We need the left sole plate of a walking exoskeleton, 60 a year. The wearer's shoe stands over it, and an upright ankle cylinder beside the foot holds it.

Origin: the plate's top, on the sole's middle line, below the ankle axis; x forward, y outward, in mm.
- Cylinder: 36 mm foot at (0, 81), six M5 threads on a 27 mm circle, two of them at y = 69. A 40 mm collar round it stands on the plate.
- Ankle spring: the cylinder is open below, and the spring in its 18 mm bore stands on the plate and pushes it down with 690 to 860 N. The M5 × 20 screws are long enough to let it down; undo them evenly.
- Eight force sensors, 16 mm across, on the top face: (-23, ±23), (40, ±30), (103, ±31), (166, ±14).
- Shoe bed on the sensors: x from -35 to 182, about 100 wide.
- Heel loop: four M3 inserts at x = -22 and 2, y = ±51.
- A 2.4 mm sensor lead comes down between loop and cylinder at x = -12, and runs in under the loop.

Wearer and machine press on it with 1,180 N. Late in each step, 147 N m about the ankle axis passes from sole to cylinder. A rubber tread covers the underside up to y = 55, and leaves the cylinder's screws open. Every gram here swings with the leg.

The neck between sole and cylinder sets the thickness. 147 N m twists it, and at the inner pair of M5 screws it is about 70 mm wide. At 10 mm thick the shear is 3 × 147,000 / (70 × 10²) = 63 MPa before the holes raise it. Weight that comes down the cylinder bends the neck as well: at worst all 1,180 N, 69 mm from the sole's middle line, which adds 6 × 81,400 / (70 × 10²) = 70 MPa. Together that is √(70² + 3 × 63²) = 130 MPa, about a quarter of the yield strength. An 8 mm plate would see 56% more at every step, so I keep 10 mm of 7075-T6 and widen the neck toward the sole. The countersinks there still want a fatigue test, with twist and bending together.

Elsewhere the plate is too heavy. Six pockets, 8 mm deep, leave a 2 mm floor that keeps dirt out. They lie between the sensors, which stand on full-thickness metal.

The cylinder's foot drops into a recess 1 mm deep, which locates it. All screws are countersunk from below, so the tread lies flat. The lead runs in a track 2 mm deep; the heel loop closes it and grips the 2.4 mm lead.

It is milled from plate, with the screw holes drilled in a jig.

CAD program (CadQuery, mm):

```python
"""Left foot plate."""

import math
import cadquery as cq

LEG_Y = 201  # from the machine's middle plane to the leg's datum face, from which BARREL_Z counts outward
CLEAR = {2: 2.4, 2.5: 2.9, 3: 3.4, 4: 4.5, 5: 5.5, 6: 6.6, 8: 9}


def polar(r, angle):
    return r * math.cos(math.radians(angle)), r * math.sin(math.radians(angle))


def circle_of(pcd, count, first=0):
    return [polar(pcd / 2, first + 360 * k / count) for k in range(count)]


def grid(xs, ys):
    return [(x, y) for x in xs for y in ys]


def both(v):
    return -v, v


def about_x(half):
    return [*half, *[(c[0], -c[1], *c[2:]) for c in reversed(half) if c[1]]]


def slab(corners, z0, z1):
    """Extrudes an outline with corners (x, y, radius) from z0 to z1."""
    spots = [cq.Vector(x, y) for x, y, _ in corners]
    profile = cq.Workplane("XY", origin=(0, 0, z0))
    for k, (p, (_, _, r)) in enumerate(zip(spots, corners)):
        a = (spots[k - 1] - p).normalized()
        b = (spots[(k + 1) % len(spots)] - p).normalized()
        half = a.getAngle(b) / 2
        start, end = p + a * (r / math.tan(half)), p + b * (r / math.tan(half))
        middle = p + (a + b).normalized() * (r / math.sin(half) - r)
        profile = profile.lineTo(start.x, start.y) if k else profile.moveTo(start.x, start.y)
        profile = profile.threePointArc((middle.x, middle.y), (end.x, end.y))
    return profile.close().extrude(z1 - z0)


def oblong(x, y, radius):
    return [(x[0], y[0], radius), (x[1], y[0], radius), (x[1], y[1], radius), (x[0], y[1], radius)]


POCKET_FLOOR = 2
FOOT_LEAD_D = 2.4
BARREL_Z = -25
BARREL_FLANGE = (36, 16)
BARREL_SUNK = 1
BARREL_SCREWS = circle_of(27, 6, 30)
SOCKET_D = 40
FOOT_Y = 95
PLATE_T = 10
HEEL_X = -35
HEEL_HALF = 55
EAR_Y = LEG_Y + BARREL_Z - FOOT_Y
EAR_SCREWS = [(y, EAR_Y + x) for x, y in BARREL_SCREWS]
SOLE = about_x([(HEEL_X, HEEL_HALF, 5), (42, HEEL_HALF, 60), (68, 49, 60), (150, 54, 70), (194, 0, 38)])
LEAD_X, TRACK_DEEP, SOLE_DEEP = -12, FOOT_LEAD_D - 0.4, PLATE_T - POCKET_FLOOR  # the heel loop is screwed down across the track, and clamps the lead in it
TRACK = ([LEAD_X + v for v in both(1.75)], (8, HEEL_HALF + 9), 1.7)  # for the sensors' lead
SIDE_POCKETS = [[(49, 8, 6), (94, 4, 6), (94, 42, 6), (49, 39, 6)], [(112, 2, 6), (157, 2, 6), (157, 37, 6), (112, 45, 6)]]  # between the sensors' rows; the ribs widen toward the ankle, with the bending
HEEL_POCKETS = [about_x([(-29, 14, 6), (TRACK[0][1], 14, 6)]), [(-12, -44, 6), (31, -44, 6), (31, -7, 6), (-4, -7, 6)]]
SOLE_POCKETS = [*SIDE_POCKETS, *([(x, -y, r) for x, y, r in p] for p in SIDE_POCKETS), *HEEL_POCKETS]
LOOP_SCREWS = grid((-22, 2), both(HEEL_HALF - 4))
FOOT_HOLES = [(3, LOOP_SCREWS), (5, EAR_SCREWS)]


def make_left_foot_plate():
    r = SOCKET_D / 2 + 1
    plate = slab([(HEEL_X, HEEL_HALF + 2, 15), (-r, EAR_Y + r, r - 3), (r, EAR_Y + r, r), (48, HEEL_HALF - 1, 15), *SOLE[2:]], -PLATE_T, 0)
    plate = plate.cut(cq.Workplane("XY", origin=(0, EAR_Y, -BARREL_SUNK)).circle(BARREL_FLANGE[0] / 2).extrude(BARREL_SUNK))
    for pocket in SOLE_POCKETS:
        plate = plate.cut(slab(pocket, -SOLE_DEEP, 0))
    plate = plate.cut(slab(oblong(*TRACK), -TRACK_DEEP, 0))
    underside = cq.Workplane(cq.Plane(origin=(0, 0, -PLATE_T), xDir=(1, 0, 0), normal=(0, 0, -1)))  # its y runs toward -Y
    for d, places in FOOT_HOLES:
        plate = (
            plate.copyWorkplane(underside)
            .pushPoints([(x, -y) for x, y in places])
            .cskHole(CLEAR[d], 2 * 1.12 * d, 90)
        )
    return plate


result = make_left_foot_plate()
```
